Turned by hand, this nut clamps a half-inch garden hose, up to 18 mm outside, in a connector. It runs on the polypropylene body's right-hand thread, 27 mm over the crests, 25.6 mm at the root and with a pitch of 3 mm, which lies 1 to 7 mm behind a fixed flange, the datum; eight springy fingers round the hose end in 30 degree slopes that start 13.7 mm behind it at 22.2 mm diameter, and the nut must press them in by up to 1.4 mm. A 100 N tug on the hose at 8 bar loads the nut with about 206 N, it must not work loose, hands are wet, and the yearly need is 100,000.

An inner cone at the fingers' own 30 degrees turns travel into grip. It narrows from 23 to 18.8 mm, which still passes an 18 mm hose. The cone meets the fingers with the nut 2.5 mm from the flange, and 2.5 × tan 30° = 1.4 mm of closing.

The pitch gives a lead of only 2 degrees, far below the friction angle, so the nut locks itself.

I mould it in polypropylene and strip the thread off its core like a bottle cap's, which saves an unscrewing mould. That asks for a shallow thread: it stands in from a 27.2 mm bore to 25.95 mm, so the nut stretches about 5%. The price is an overlap of only 0.5 mm on the body's thread, with little more than one turn engaged at first bite and two when home. The 206 N must be tested.

Forty ribs, just over 0.4 mm high, give wet fingers a hold and run along the pull of the mould.

CAD program (FreeCAD, mm):

```python
"""Hose nut. z runs from its open end, which faces the flange, toward the hose.

THREAD_Z and NUT_Z, the nut's place as its cone meets the fingers, count from 40 mm ahead of the flange.
"""

import FreeCAD as App
import Part
from FreeCAD import Vector
from math import radians, tan

DRAFT, FINE_DRAFT = 1, 0.5
END_PLAY = 0.2
PITCH = 3
THREAD_D = 27
THREAD_CREST = 1.1
THREAD_FLANK = 30
THREAD_Z = 41
NUT_D, NUT_Z, NUT_L, NUT_RIBS, NUT_RIB_H, NUT_BAND = 31, 42.5, 15, 40, 0.5, 1.5
NUT_CREST_D, NUT_TURNS, NUT_ROOM, NUT_CONE_D, NUT_CONE, NUT_MOUTH_D = 25.95, 2.5, 10.5, 23, 30, 18.8
NUT_CONE_END = NUT_ROOM + (NUT_CONE_D - NUT_MOUTH_D) / 2 / tan(radians(NUT_CONE))


def slope(angle):
    return tan(radians(angle))


def outline(*profile):
    """The closed wire through (x, z) corners."""
    points = [Vector(x, 0, z) for x, z in profile]
    return Part.makePolygon(points + points[:1])


def turned(*profile):
    """The solid of revolution of (radius, z) corners."""
    return Part.Face(outline(*profile)).revolve(Vector(0, 0, 0), Vector(0, 0, 1), 360)


def boss(d, foot, end, draft=FINE_DRAFT):
    """A round boss or core pin, d across at its foot, that narrows toward its end."""
    return turned((0, foot), (d / 2, foot), (d / 2 - abs(end - foot) * slope(draft), end), (0, end))


def ridge(root_d, crest_d, start, turns):
    """A coarse right-hand thread, which crosses +x at z = start."""
    root = root_d / 2 + (root_d - crest_d) / 8  # sunk into its wall
    half = THREAD_CREST / 2 + abs(crest_d / 2 - root) * slope(THREAD_FLANK)
    helix = Part.Wire(Part.makeHelix(PITCH, PITCH * turns, root).Edges)
    profile = outline(
        (root, -half),
        (crest_d / 2, -THREAD_CREST / 2),
        (crest_d / 2 - THREAD_CREST * slope(DRAFT), THREAD_CREST / 2),
        (root, half),
    )
    thread = helix.makePipeShell([profile], True, True)
    thread.translate(Vector(0, 0, start))
    return thread


r, bore_r = NUT_D / 2 - NUT_RIB_H, (THREAD_D + END_PLAY) / 2

rib = turned((0, NUT_BAND), (NUT_RIB_H + 0.25, NUT_BAND), (NUT_RIB_H + 0.1, NUT_L - 2), (0, NUT_L - 1.2))
ribs = []
for i in range(NUT_RIBS):
    turn = App.Rotation(Vector(0, 0, 1), 360 * i / NUT_RIBS)
    copy = rib.copy()
    copy.Placement = App.Placement(turn.multVec(Vector(0.3 - r, 0, 0)), turn)
    ribs.append(copy)

bore = turned((0, 0), (bore_r + 0.07, 0), (bore_r - 0.08, NUT_ROOM), (NUT_CONE_D / 2, NUT_ROOM),
              (NUT_MOUTH_D / 2, NUT_CONE_END), (NUT_MOUTH_D / 2 + 0.3, NUT_L), (0, NUT_L))

# The thread is shallow enough to strip off its core, like a bottle cap's
thread = ridge(2 * bore_r, NUT_CREST_D, 1, NUT_TURNS)
thread.rotate(Vector(0, 0, 0), Vector(0, 0, 1), 360 * (NUT_Z + 1 - THREAD_Z - PITCH / 2) / PITCH)

body = boss(2 * r, 0, NUT_L)
body = body.makeFillet(1.2, [e for e in body.Edges if e.BoundBox.ZMin > NUT_L - 0.01])
body = body.multiFuse([boss(NUT_D, 0, NUT_BAND, DRAFT)] + ribs)

result = body.cut(bore).removeSplitter().fuse(thread)
Part.show(result)
```
